Two of these carry a linear axis on a machine bed, so 2,000 are needed a year. Above is a 40 mm wide rail with an M5 T-slot along the middle of its flat underside, its slot lips 1.8 mm thick and the slot 7.5 mm deep; below, the bed has four M5 tapped holes on 28 mm along the rail and 52 mm across, screwed from above with the rail in place. Each foot sees up to 130 N down and 50 N along the rail, and must lift the rail enough for a motor flange beside it that reaches 3 mm below the rail's underside.

The foot has to be screwed to the rail from below and to the bed from above, so it is a flat plate with two sets of holes. At 42 x 64 x 7 mm it is milled from 6061-T6 flat bar in two set-ups and anodised.

The 7 mm thickness leaves the motor flange 4 mm above the bed. It also lets the two rail screws, 24 mm apart on the centreline, sink into 3.5 mm counterbores, so that their 2.75 mm button heads stay clear of the bed. An M5 x 10 screw then ends 6.5 mm up in the 7.5 mm slot.

The four bed holes are 5.5 mm with 9 mm counterbores. At 26 mm from the centreline the counterbores begin 1.5 mm outside the rail, so a key comes straight down beside it. Top edges are chamfered 0.8 mm.

CAD program (OpenSCAD, mm):

```openscad
// Foot.

$fn = 96;

FOOT_L = 42;
FOOT_W = 64;
FOOT_T = 7;
FOOT_R = 5;
FOOT_BEVEL = 0.8;
FOOT_HOLES = [28, 52];
FOOT_BORE_D = 9;
FOOT_BORE_DEPTH = 3;
FOOT_SCREW_PITCH = 24;
FOOT_SCREW_BORE_D = 10.5;
FOOT_SCREW_BORE_DEPTH = 3.5;
CLEAR_5 = 5.5;
BREAK = 0.3;
SIDES = [-1, 1];
eps = 0.01;

// The corners of a centred rectangle.
function grid(a, b) =
    [for (c = [[-1, -1], [1, -1], [1, 1], [-1, 1]]) [c[0] * a / 2, c[1] * b / 2]];

// A counterbored through hole, going down from z = 0.
module counterbore(d, bore_d, bore_depth) {
    translate([0, 0, -FOOT_T - eps])
        cylinder(d = d, h = FOOT_T + 2 * eps);
    translate([0, 0, -bore_depth])
        cylinder(d = bore_d, h = bore_depth + eps);
}

// A rounded corner, chamfered at both ends.
module corner() {
    rotate_extrude()
        polygon([
            [0, 0],
            [FOOT_R - BREAK, 0],
            [FOOT_R, BREAK],
            [FOOT_R, FOOT_T - FOOT_BEVEL],
            [FOOT_R - FOOT_BEVEL, FOOT_T],
            [0, FOOT_T]
        ]);
}

module foot() {
    difference() {
        hull()
            for (p = grid(FOOT_L - 2 * FOOT_R, FOOT_W - 2 * FOOT_R))
                translate(p) corner();

        for (p = grid(FOOT_HOLES[0], FOOT_HOLES[1]))
            translate([p[0], p[1], FOOT_T])
                counterbore(CLEAR_5, FOOT_BORE_D, FOOT_BORE_DEPTH);

        for (s = SIDES)
            translate([s * FOOT_SCREW_PITCH / 2, 0, 0])
                rotate([180, 0, 0])
                    counterbore(CLEAR_5, FOOT_SCREW_BORE_D, FOOT_SCREW_BORE_DEPTH);
    }
}

foot();
```
